A tendon-driven glove needs an anchor in the palm, where three sheaths end and their tendons go on to the digits.

- Datum: a point in the hollow of the palm, x toward the fingers, y toward the little finger.
- Each sheath ends in a ferrule 3.4 mm across and 6 mm long, with a 3.0 mm end face. Ends and headings: thumb (-16.4, 2.7), -52°; middle (-1.3, -4.3), -45°; ring (0, 14), -16°.
- The middle and ring tendons leave forward at -10° and -4°. The thumb's turns 105° up out of the palm. Each runs in a 1.9 mm liner tube.
- Pull: 32 N per finger, 48 N at the thumb.
- Two pairs of sensor leads, up to 1.7 mm across when bundled, pass to the fingers.
- It lies on a 1 mm liner over the skin, may reach 12 mm ahead of the datum and 70 mm behind, and must not shift in the glove.
- 300 a year.

The sheaths push and the tendons bear on their bends at the same place, so one solid block should join those forces. They don't cancel: each tendon's full pull is left along its way out, together about 56 N toward the fingers and 46 N out of the palm, or 73 N in all. A thin plate should spread that, and its stitches pass it to the glove. Curved channels inside a hand-shaped plate can't be drilled. At 300 a year a mould doesn't pay either, so it is sintered in PA12.

The block is 5.4 mm thick, which leaves 0.9 mm of wall over the 3.65 mm ferrule seats. The thumb's ferrule presses on an annulus of 3.0 by 2.1 mm: 48 / 3.6 = 13 MPa. The finger channels bend at a 12 mm radius. The thumb's elbow has a 5 mm radius to stay low, and carries 2 x 48 x sin 52.5° = 76 N. Each tendon channel is 2.1 mm and ends in a trumpet, with no edge to saw on. A straight tunnel takes the leads.

The plate is 1 mm thick and bends with the palm. Stitch holes of 1.5 mm run round it and right through the block. The 24 of them share the 73 N, 3 N each on average, which sewing thread holds.

CAD program (CadQuery, mm):

```python
"""Palm support. A thin, bendable plate that ends behind the palm's crease. One smooth block in the hollow of the hand holds the three seats and their channels, and passes the tendons' pull to the plate and its stitches.
The brief's datum is the frame ANCHOR_BLOCK: 22 behind this program's origin and 11.3 out of the palm from it, with its x dipping 10.5 degrees toward the hand. The sheaths end in its plane z = 0."""

import math
import cadquery as cq

PATCH = 0.3
LINER = 1
THUMB_ROOT = 21                             # from the ball of the thumb to its base joint
GLOVE_ROWS = [
    (-104, 27, 67.5, -81, -21, 47, 2.3, 2.3), (-84, 24, 66.5, -79, -15.5, 45, 2.3, 2.4), (-68, 21.5, 65, -77, -10, 42.5, 2.3, 2.4),
    (-55, 18, 60, -74, 4, 36.5, 2.3, 2.4), (-43, 12, 53.5, -69.5, 15, 30, 2.4, 2.6), (-32, 5.5, 46.5, -64.5, 19.5, 23.5, 2.6, 2.8),
    (-22, -0.5, 40, -60, 23, 17.5, 2.8, 3), (-12, -6, 32.3, -54.5, 28.5, 12, 3, 2.85), (0, -10.4, 21, -51.4, 33.5, 5.5, 3, 2.8),
    (10, -10.5, 12.6, -50, 37, 2, 2.9, 2.9), (20, -10.5, 10, -50, 41, 0, 3, 2.7), (32, -10.5, 10, -49, 45, 0, 3, 2.8)]
FORM_ROWS = [
    (-270, 37, 92.5, -135, -61, 65, 2.2, 2.2), (-212, 33, 86, -119, -47, 60, 2.2, 2.2), (-175, 31, 79, -106, -38.5, 55.5, 2.2, 2.2), (-140, 29, 72, -94, -30, 51, 2.2, 2.2),
    (-106, 26, 64, -82, -21.5, 47, 2.3, 2.3), (-84, 23, 60, -78, -16, 43.5, 2.4, 2.3), (-68, 21, 57.5, -75, -11, 41, 2.4, 2.3),
    (-55, 19.3, 51, -71.5, -4, 36, 2.3, 2.4), (-43, 14, 44, -66.5, 5, 29, 2.3, 2.5), (-32, 7.5, 37, -61.5, 12, 22.5, 2.5, 2.6),
    (-22, 2.3, 29, -57, 18.5, 16, 2.6, 2.7), (-12, -3.5, 20, -52.5, 24.5, 9.5, 2.7, 2.8), (0, -8.5, 11.5, -49, 30, 3, 2.9, 2.9), (9, -8, 8, -46, 31, 1, 2.9, 2.9)]
PALM = cq.Location((0, 5, 0), (0, 0, 1), -30) * cq.Location((0, 0, 0), (1, 0, 0), -90) * cq.Location((0, 0, 0), (0, 0, 1), -8)
THENAR_H = 27
THUMB_AT = (-47, -6)
FINGERS = ("middle", "ring")
BONE_NECK = 3.8
FERRULE_D = 3.4
SUPPORT_T = 1
SUPPORT_WRAP = 6
CHANNEL_D = 2.1
STITCH_HOLE = 1.5
LINER_FROM = -90
LINER_TO = -8
SUPPORT_PATTERN = [(-14, -45, 1), (-14, 23, 6), (-32, 34, 30), (-52, 42, 40), (-82, 45, 10), (-82, 18, 10), (-46.5, 10.5, 20), (-35.5, -3.5, 6), (-35.5, -14, 4), (-25, -19, 5), (-25, -45, 1)]
SUPPORT_STITCHES = [(-77.5, 23), (-77.5, 39.5), (-66, 17.5), (-66, 40.5), (-54, 39), (-43, 35.5), (-33, 31), (-23, 25), (-19.5, -19)]
WING_STITCHES = (-22, -17)
ANCHOR_BLOCK, BLOCK_H, BLOCK_EDGE, BLOCK_FRONT = cq.Location((-22, 0, 11.3), (0, 1, 0), 10.5), 5.4, 1.5, 9
BLOCK_PATTERN = [(BLOCK_FRONT, -14, 3), (BLOCK_FRONT, 18, 3), (-6, 20, 4), (-23.4, 6.8, 2), (-7, -14, 10)]
SHEATH_ENDS, LEAD_TUNNEL = {"thumb": (-16.4, 2.7, -52), "middle": (-1.3, -4.3, -45), "ring": (0, 14, -16)}, (BLOCK_FRONT - 2, 3, -28)  # x, y and heading
BLOCK_STITCHES = [(-9, -6), (-6.5, -9.5), (-3, -11), (1, -11.3), (-9, 8.3), (-5.5, 5.7), (-2, 3), (6, -4), (6, -1), (6, 7.8), (3, 9), (2, 16.7), (5.5, 16.2)]  # tacked right through, to liner and suede
SEAT_DEPTHS = {"thumb": 8.5, "middle": 23, "ring": 14}
BEND_R, ELBOW_R, TURNS, ELBOW_D, TRUMPET_R, TRUMPET_ANGLE = 12, 5, {"thumb": 105, "middle": 35, "ring": 12}, 6.4, 2.5, 50
SLIDE_PLAY = 0.25


def blend(rows, x):
    """The row at x, on curves that pass through the given rows and never overshoot them."""
    k = max(0, min(len(rows) - 2, sum(r[0] <= x for r in rows) - 1))
    rate = lambda i: [(q - p) / (rows[i + 1][0] - rows[i][0]) for p, q in zip(rows[i], rows[i + 1])]
    slope = lambda i: [2 * p * q / (p + q) if p * q > 0 else 0 for p, q in zip(rate(max(i - 1, 0)), rate(min(i, len(rows) - 2)))]
    h = rows[k + 1][0] - rows[k][0]
    t = (x - rows[k][0]) / h
    return [(1 + 2 * t) * (1 - t) ** 2 * a + t * (1 - t) ** 2 * h * p + t * t * (3 - 2 * t) * b + t * t * (t - 1) * h * q
            for a, b, p, q in zip(rows[k], rows[k + 1], slope(k), slope(k + 1))]


def steps(start, end, count):
    return [start + (end - start) * i / count for i in range(count + 1)]


def sin(angle):
    return math.sin(math.radians(angle))


def cos(angle):
    return math.cos(math.radians(angle))


def point(place, *xyz):
    return cq.Vector(*(place * cq.Location(xyz)).toTuple()[0])


def way(place, *xyz):
    return (point(place, *xyz) - point(place, 0, 0, 0)).normalized()


def on_row(row, angle):
    """A point of a row's outline: 0 is the thumb side, 90 the palm, 270 the back."""
    x, y0, y1, z0, z1, mid, n_back, n_palm = row
    deep, n = (y1 - mid, n_palm) if sin(angle) > 0 else (mid - y0, n_back)
    r = (abs(cos(angle)) ** n + abs(sin(angle)) ** n) ** (-1 / n)
    return cq.Vector(x, mid + deep * r * sin(angle), (z0 + z1) / 2 + (z1 - z0) / 2 * r * cos(angle))


def oval(r, x, count=24, seam=90):
    return [on_row((x, -r, r, -r, r, 0, 2, 2), seam + 360 * i / count) for i in range(count)]


def loop(points):
    return cq.Wire.assembleEdges([cq.Edge.makeSpline(points, periodic=True, parameters=list(range(len(points) + 1)))])


def lofted(rings):
    return cq.Solid.makeLoft([loop(ring) for ring in rings])


def on_glove(x, angle, grow, rows):
    """A point that lies grow outside the glove's body, or outside the hand in it."""
    at = lambda dx, da: on_row(blend(rows, x + dx), angle + da)
    return at(0, 0) + (at(1, 0) - at(-1, 0)).cross(at(0, 2) - at(0, -2)).normalized() * grow


def hand_body(grow=0, past=0):
    """A body between cuff and knuckles, grown or shrunk by a layer of cloth."""
    xs = steps(GLOVE_ROWS[0][0] + 2 - past, FORM_ROWS[-1][0] - 2 + past, 22)
    rings = [[on_glove(x, 135 + 10 * i, grow, FORM_ROWS) for i in range(36)] for x in xs]
    for k in (0, -1):
        rings[k] = [cq.Vector(xs[k], p.y, p.z) for p in rings[k]]
    return lofted(rings)


def thumb_root(grow=0):
    return lofted([oval(r + grow, x) for x, r in ((-25, 7), (-13, 9), (-1, 8), (11, 6.5), (THUMB_ROOT - 5, BONE_NECK))])


def corner_arcs(corners):
    """Start, middle and end of the arc at each corner (u, v, radius)."""
    ends = []
    for before, (u, v, radius), after in zip(corners[-1:] + corners[:-1], corners, corners[1:] + corners[:1]):
        corner = cq.Vector(u, v)
        a, b = (cq.Vector(*before[:2]) - corner).normalized(), (cq.Vector(*after[:2]) - corner).normalized()
        half = math.degrees(a.getAngle(b)) / 2
        back = radius * cos(half) / sin(half)
        arc = (corner + a * back, corner + (a + b).normalized() * radius * (1 / sin(half) - 1), corner + b * back)
        ends.append([(p.x, p.y) for p in arc])
    return ends


def pattern(corners, z):
    """A flat outline with rounded corners."""
    ends = corner_arcs(corners)
    edge = cq.Workplane("XY").workplane(offset=z).moveTo(*ends[-1][2])
    for start, middle, end in ends:
        edge = edge.lineTo(*start).threePointArc(middle, end)
    return edge.close()


def plane_at(place):
    return cq.Workplane(cq.Plane(place))


FAR = 200
THUMB = PALM * cq.Location((*THUMB_AT, THENAR_H)) * cq.Location(cq.Plane((0, 0, 0), (0, 0, 1), (0, 1, 0)))


def bend(start, radius, angle):
    """Where a channel that runs along the z of start ends, after a bend toward its x."""
    return start * cq.Location((radius, 0, 0), (0, 1, 0), angle) * cq.Location((-radius, 0, 0))


HALF_TURN = cq.Location((0, 0, 0), (1, 0, 0), 180)
SEATS = {digit: ANCHOR_BLOCK * cq.Location((x, y, 0), (0, 0, 1), heading) * cq.Location((0, 0, 0), (0, 1, 0), -90) for digit, (x, y, heading) in SHEATH_ENDS.items()}
TUNNEL = ANCHOR_BLOCK * cq.Location((*LEAD_TUNNEL[:2], 0), (0, 0, 1), LEAD_TUNNEL[2])
BENDS = {digit: (seat * HALF_TURN * cq.Location((0, 0, 0), (0, 0, 1), -90), BEND_R, TURNS[digit]) if digit in FINGERS else (seat * HALF_TURN, ELBOW_R, TURNS[digit]) for digit, seat in SEATS.items()}


def channel_mouth(digit):
    end = bend(*BENDS[digit])
    in_block = ANCHOR_BLOCK.inverse * end
    return end * cq.Location((0, 0, (BLOCK_FRONT - point(in_block, 0, 0, 0).x) / way(in_block, 0, 0, 1).x if digit in FINGERS else 1))


block = pattern(BLOCK_PATTERN, BLOCK_H / 2).extrude(-2 * BLOCK_H).edges(">Z").fillet(BLOCK_EDGE)

lip = [(CHANNEL_D / 2 + TRUMPET_R * (1 - cos(a)), TRUMPET_R * (sin(a) - sin(TRUMPET_ANGLE))) for a in steps(5, TRUMPET_ANGLE + 10, 2)]
trumpet = (
    cq.Workplane("XZ")
    .moveTo(*lip[0])
    .threePointArc(lip[1], lip[2])
    .lineTo(lip[2][0], 1)
    .lineTo(0, 1)
    .lineTo(0, lip[0][1])
    .close()
    .revolve(360, (0, 0, 0), (0, 1, 0))
)

elbow = cq.Solid.makeCone(ELBOW_D / 2 + 0.8, ELBOW_D / 2 - 0.3, ELBOW_R + 1, pnt=cq.Vector(0, 0, -ELBOW_R - 1))
support = (
    cq.Workplane("XY", origin=(LINER_FROM, -FAR, -SUPPORT_WRAP))
    .box(LINER_TO - LINER_FROM, 2 * FAR, FAR + SUPPORT_WRAP, centered=False)
    .intersect(hand_body(LINER + SUPPORT_T, -1).moved(PALM.inverse))
    .solids(">Z")
    .intersect(pattern(SUPPORT_PATTERN, -40).extrude(80))
    .union(block.val().moved(ANCHOR_BLOCK))
    .union(elbow.moved(channel_mouth("thumb")))
)
for body in (hand_body(LINER), thumb_root(LINER - PATCH).moved(THUMB)):
    support = support.cut(body.moved(PALM.inverse))

support = (
    support
    .cut(cq.Workplane("XY").pushPoints(SUPPORT_STITCHES).circle(STITCH_HOLE / 2).extrude(THENAR_H))
    .cut(plane_at(ANCHOR_BLOCK).workplane(offset=-BLOCK_H).pushPoints(BLOCK_STITCHES).circle(STITCH_HOLE / 2).extrude(2 * BLOCK_H))
    .cut(cq.Workplane("XZ").pushPoints([(x, -SUPPORT_WRAP / 2) for x in WING_STITCHES]).circle(STITCH_HOLE / 2).extrude(FAR))
)
for digit, (start, radius, angle) in BENDS.items():
    seat = plane_at(SEATS[digit]).circle((FERRULE_D + SLIDE_PLAY) / 2).extrude(SEAT_DEPTHS[digit])
    channel = (
        plane_at(start)
        .circle(CHANNEL_D / 2)
        .revolve(angle, (radius, 0, 0), (radius, 1, 0))
        .union(plane_at(bend(start, radius, angle)).circle(CHANNEL_D / 2).extrude(BLOCK_FRONT))
    )
    support = support.cut(seat).cut(channel).cut(trumpet.val().moved(channel_mouth(digit)))

tunnel = plane_at(TUNNEL * cq.Location((0, 0, 0), (0, 1, 0), 90)).workplane(offset=-25).circle(CHANNEL_D / 2).extrude(50)
result = support.cut(tunnel)
```
